- Wheel body for the driven axle of a 1.1 kg floor robot; a soft tyre goes round it.
- Datum: the tyre's middle plane.
- Axle: 3 mm steel, knurled, coming from the inner side and ending 6.0 beyond the datum. The wheel is pressed on and must land in place without a gauge.
- Housing wall: 7.5 inward of the datum. The wheel runs against it under side load.
- Tyre: 12 wide, 30 outside, free bore 21.4. A groove round the middle of the bore is 0.7 deep, 2.0 wide at its mouth and 1.4 at its bottom.
- Carries 2.3 N; up to 100 mN m if the other wheel hangs free and this one jams.
- 200,000 a year, two per robot.

This wheel has to grip a shaft, hold a stretched tyre and rub lightly on a wall. Acetal does the rubbing without grease, and moulding makes hub, web and rim at once.

The bore is blind and ends 6.0 outside the middle plane, so the axle's end is the stop. It grips at 2.92 over the last 8.5 mm; the inner part tapers open to guide the axle in. The hub is 14.6 long and stands 0.2 off the wall, which it meets before anything else does.

The rim is 22 across, which stretches the tyre's bore by about 3 %. A bead 0.7 high round its middle fills the tyre's groove and stops it creeping sideways. Between hub and rim there is a 1.6 web with five ribs, 1 thick, on each side. That keeps every section thin and the rim round.

The model, in build123d:

```python
"""Drive wheel. Its bore is blind, and stops on the axle's end."""

import math
from build123d import *

DRAFT = 1.0
RIB_DRAFT = 0.6
THIN = 1.6
RIB = 1.2
INSIDE = 0.5
KNURL_GRIP = 0.08
LEAD_IN = 0.3
RIM_D = 22
TYRE_W = 12
HUB_L = 14.6
TRACK = 46
AXLE_D = 3
AXLE_L = 58


def lean(height, angle=DRAFT):
    return abs(height) * math.tan(math.radians(angle))


def outline(*corners):
    """A polygon; a third number rounds that corner."""
    if sum(a[0] * b[1] - b[0] * a[1] for a, b in zip(corners, corners[1:] + corners[:1])) < 0:
        corners = corners[::-1]
    with BuildSketch() as plan:
        Polygon(*[c[:2] for c in corners], align=None)
        for x, y, radius in (c for c in corners if len(c) > 2):
            fillet(plan.vertices().sort_by_distance((x, y, 0))[0], radius)
    return plan.sketch


def oblong(x0, x1, width, radius=0):
    corner = (radius,) if radius else ()
    return outline(*[(x, y, *corner) for x, y in ((x0, -width / 2), (x1, -width / 2), (x1, width / 2), (x0, width / 2))])


def turned(*profile):
    """A profile of (radius, height) revolved about z."""
    with BuildPart() as solid:
        revolve(Plane.XZ * outline(*profile), Axis.Z)
    return solid.part


def drafted(sketch, root, tip, angle=DRAFT):
    """The sketch at the height root, narrowing toward the height tip."""
    way = (0, 0, math.copysign(1, tip - root))
    with BuildPart() as solid:
        extrude(Pos(0, 0, root) * sketch, abs(tip - root), dir=way, clean=False)
        if angle:
            draft(solid.faces().group_by(Axis.Z)[1], Plane((0, 0, root), z_dir=way), angle)
    return solid.part


def post(d, root, tip, angle=RIB_DRAFT):
    """A round post or core pin, d across at its tip."""
    return turned((0, root), (d / 2 + lean(tip - root, angle), root), (d / 2, tip), (0, tip))


def bore(d, mouth, end, angle=0, lead=LEAD_IN):
    """A cored hole with a lead-in at its mouth."""
    wide, way = d / 2 + lean(end - mouth, angle), math.copysign(lead, end - mouth)
    return turned((0, mouth), (wide + lead, mouth), (wide, mouth + way), (d / 2, end), (0, end))


def rib(x0, x1, root, tip, t=RIB):
    """A rib along x, t thick at its tip."""
    more = lean(tip - root, RIB_DRAFT)
    return drafted(oblong(x0 - more, x1 + more, t + 2 * more), root, tip, RIB_DRAFT)


def wheel_hub(*hole):
    rim, half = RIM_D / 2, TYRE_W / 2 - 0.5
    side = [(0, HUB_L / 2), (3, HUB_L / 2), (3.1, 0.8, INSIDE * THIN), (rim - 1.6, 0.8, INSIDE * THIN), (rim - 1.5, half), (rim - 0.5, half), (rim - 0.05, half - 0.6), (rim, 2.8), (rim, 1), (rim + 0.65, 0.7), (rim + 0.7, 0)]
    with BuildPart() as hub:
        add(turned(*side, *[(p[0], -p[1], *p[2:]) for p in side[-2::-1]]))
        with PolarLocations(0, 5):
            add([rib(2.6, rim - 1, 0, s * (half - 1), 1) for s in (1, -1)])
        add(hole, mode=Mode.SUBTRACT)
    return hub.part


result = wheel_hub(bore(AXLE_D - KNURL_GRIP, -HUB_L / 2, -2.5, RIB_DRAFT), post(AXLE_D - KNURL_GRIP, -2.5, (AXLE_L - TRACK) / 2, 0))
```
